The right jaw of a lathe loader's air gripper carries a finger and slides 11.3 mm outward to open, in a T-slot 22 × 12 mm with a 14 mm throat. In mm inward from the finger's mounting face and up from the slot's floor, jaws closed, slot end 13.5 outward, it meets the driving crank's 7.88 nose (15.1 in, pushing about 4 up, reaching 5.6), M5 finger screws (29.5 and 49.5 up), the finger's shoulder (56.5 up), M4 flag screws from behind (6 in, 35.5 and 43.5 up), the slot's rear 6 mm grease hole (5.5 in, 7 up), and the opposite jaw's foot (32.5 in) and 2 mm chip tongue (12.5 up), whose end (15 in, 37.6 when open) must stay covered. The blank pushes the finger outward 101 mm up with 160 N, or 837 N if it touches first, in coolant and chips; 300 a year.

The grip acts 101 mm above the slot's floor, so tipping sets the foot's length. At 42 mm it bears about 41 mm apart, with 160 × 97 / 41 = 379 N at each end, and stops 2 mm short of the opposite foot and the slot's end.

The jaw is milled from 16MnCr5, case-hardened and ground to 0.04 mm play. Sliding faces and the 8 mm crank notch need the hard skin; the threads and thin tongue stay soft so they don't turn brittle.

The 12 × 13.5 mm post clears the throat by 0.25 mm a side. At its lower M5 hole, the worst load gives 837 × 71.5 / 189 = 317 N/mm². 

A 2 mm tongue reaches 39 mm inward, overlapping the other by 1.4 mm when open. The 2.5 mm slit beneath it lets that tongue in as the jaws close.

Grooves in both sides of the foot, joined by a 2 mm hole, carry grease to the lips and floor.

The model, in FreeCAD:

```python
"""Right jaw. Slit for the other jaw's tongue, and tapped for the flag."""

import math
import FreeCAD as App
import Part
from FreeCAD import Vector

FIT = 0.04  # play of running and locating fits, taken off the inner piece
EDGE = 0.6  # chamfer of outer edges
TAP_DRILL = {4: 3.3, 5: 4.2, 6: 5}
GUIDE_W = 22
GUIDE_H = 12
PIVOT_X = 22
STROKE, INNER_ARM, UPPER_ARM = 8, 17, 24
UPPER_NOSE = 8
TRAVEL = STROKE * UPPER_ARM / INNER_ARM
POST_X, POST_W, POST_D, JAW_H = 31.5, 12, 13.5, 56.5
POST_HOLES, POST_MOUTH = (29.5, 49.5), 5.8  # M5, crossing
FLAG_HOLES, FLAG_THREAD, FLAG_DRILL = (35.5, 43.5), 9, 11  # M4, in the rear of the right post
FOOT_L, FOOT_OUT, NOTCH_DEPTH = 42, 11.5, 6
FOOT_IN, NOTCH_X = FOOT_OUT - FOOT_L, PIVOT_X - TRAVEL / 2 - POST_X
TONGUE_T, TONGUE_GAP, UPPER_TONGUE_X = 2, 0.25, -39
SLIT_X = -14
LOWER_TONGUE_Z = GUIDE_H + 2 * TONGUE_GAP
UPPER_TONGUE_Z = LOWER_TONGUE_Z + TONGUE_T + TONGUE_GAP
SLIT_W, SLIT_Z = TONGUE_T + 2 * TONGUE_GAP, LOWER_TONGUE_Z + TONGUE_T / 2
GREASE_W, GREASE_DEPTH, GREASE_HOLE, GREASE_Z, GREASE_IN = 2.5, 1, 2, 9, FOOT_IN + 5
FLAG_SCREWS = [App.Placement(Vector(-POST_W / 2, POST_D / 2, z), App.Rotation(Vector(1, 0, 0), -90)) for z in FLAG_HOLES]


def polygon(*points):
    """Line through (x, z) points in the XZ plane."""
    return Part.makePolygon([Vector(x, 0, z) for x, z in points])


def arc(*points):
    """Arc through three (x, z) points in the XZ plane."""
    return Part.Arc(*[Vector(x, 0, z) for x, z in points]).toShape()


def prism(wire, amount, y=0):
    """Profile in the XZ plane, extruded by amount to both sides of y."""
    face = Part.Face(wire).translated(Vector(0, y - amount, 0))
    return face.extrude(Vector(0, 2 * amount, 0))


def edges_along(shape, axis):
    """Straight edges parallel to an axis."""
    return [e for e in shape.Edges if e.Curve.Direction.cross(axis).Length < 1e-6]


def tapped_hole(size, thread, drill):
    """Blind tapped hole with its drill point, down from z = 0."""
    r, core = size / 2, TAP_DRILL[size] / 2
    profile = polygon((0, 0), (r, 0), (r, -thread), (core, -thread), (core, -drill), (0, -drill - 0.6 * core), (0, 0))
    return Part.Face(profile).revolve(Vector(0, 0, 0), Vector(0, 0, 1), 360)


def master_jaw(tongue_x, tongue_z):
    """What both jaws have in common."""
    side = (GUIDE_W - FIT) / 2
    # foot, chamfered all round: it leads into the T-slot and clears the corners that the wheel leaves there
    blank = Part.makeBox(FOOT_L, 2 * side, GUIDE_H - FIT, Vector(FOOT_IN, -side, FIT / 2))
    foot = blank
    for axis in (Vector(1, 0, 0), Vector(0, 1, 0), Vector(0, 0, 1)):
        foot = foot.common(blank.makeChamfer(EDGE, edges_along(blank, axis)))
    # post
    post_z = GUIDE_H - FIT / 2
    post = Part.makeBox(POST_W, POST_D, JAW_H - post_z, Vector(-POST_W, -POST_D / 2, post_z))
    post = post.makeChamfer(EDGE, edges_along(post, Vector(0, 0, 1)))
    post = post.makeChamfer(EDGE / 2, [e for e in post.Edges if e.CenterOfMass.z > JAW_H - 1e-4])
    # tongue, on a rib from the post to the foot's end
    tongue = prism(polygon((-POST_W / 2, GUIDE_H / 2), (-POST_W / 2, tongue_z + TONGUE_T), (tongue_x, tongue_z + TONGUE_T),
                           (tongue_x, tongue_z), (FOOT_IN, tongue_z), (FOOT_IN, GUIDE_H / 2), (-POST_W / 2, GUIDE_H / 2)),
                   POST_D / 2)
    jaw = foot.multiFuse([post, tongue]).removeSplitter()
    # notch for the crank, with a lead-in
    w = UPPER_NOSE / 2
    jaw = jaw.cut(prism(polygon((NOTCH_X - w - EDGE, FIT / 2), (NOTCH_X - w, FIT / 2 + EDGE), (NOTCH_X - w, NOTCH_DEPTH),
                                (NOTCH_X + w, NOTCH_DEPTH), (NOTCH_X + w, FIT / 2 + EDGE), (NOTCH_X + w + EDGE, FIT / 2),
                                (NOTCH_X - w - EDGE, FIT / 2)), GUIDE_W))
    # grease grooves, and the hole that joins them
    r = GREASE_W / 2
    k = r * math.sqrt(0.5)
    groove = Part.Wire([
        arc((GREASE_IN - r, GREASE_Z), (GREASE_IN - k, GREASE_Z - k), (GREASE_IN, GREASE_Z - r)),
        polygon((GREASE_IN, GREASE_Z - r), (-r, GREASE_Z - r), (-r, 0), (r, 0), (r, GREASE_Z)),
        arc((r, GREASE_Z), (k, GREASE_Z + k), (0, GREASE_Z + r)),
        polygon((0, GREASE_Z + r), (GREASE_IN + r, GREASE_Z + r), (GREASE_IN + r, GUIDE_H),
                (GREASE_IN - r, GUIDE_H), (GREASE_IN - r, GREASE_Z)),
    ])
    for y in (-side, side):
        jaw = jaw.cut(prism(groove, GREASE_DEPTH, y))
    jaw = jaw.cut(Part.makeCylinder(GREASE_HOLE / 2, 2 * GUIDE_W, Vector(-POST_W / 2, -GUIDE_W, GREASE_Z), Vector(0, 1, 0)))
    for z in POST_HOLES:
        front, rear, outside = Vector(-POST_W / 2, -POST_D / 2, z), Vector(-POST_W / 2, POST_D / 2, z), Vector(0, 0, z)
        jaw = jaw.cut(Part.makeCylinder(2.5, POST_D, front, Vector(0, 1, 0)))
        jaw = jaw.cut(Part.makeCylinder(2.5, POST_D, outside, Vector(-1, 0, 0)))
        for mouth, inward in ((front, Vector(0, 1, 0)), (rear, Vector(0, -1, 0)), (outside, Vector(-1, 0, 0))):
            jaw = jaw.cut(Part.makeCone(POST_MOUTH / 2, 0, POST_MOUTH / 2, mouth, inward))
    return jaw


jaw = master_jaw(UPPER_TONGUE_X, UPPER_TONGUE_Z)
top, bottom = SLIT_Z + SLIT_W / 2, SLIT_Z - SLIT_W / 2
slit = Part.Wire([
    polygon((SLIT_X, top), (FOOT_IN, top), (FOOT_IN, bottom), (SLIT_X, bottom)),
    arc((SLIT_X, bottom), (SLIT_X + SLIT_W / 2, SLIT_Z), (SLIT_X, top)),
])
jaw = jaw.cut(prism(slit, GUIDE_W))
for screw in FLAG_SCREWS:
    jaw = jaw.cut(tapped_hole(4, FLAG_THREAD, FLAG_DRILL).transformed(screw.toMatrix()))

result = jaw.removeSplitter()
Part.show(result)
```
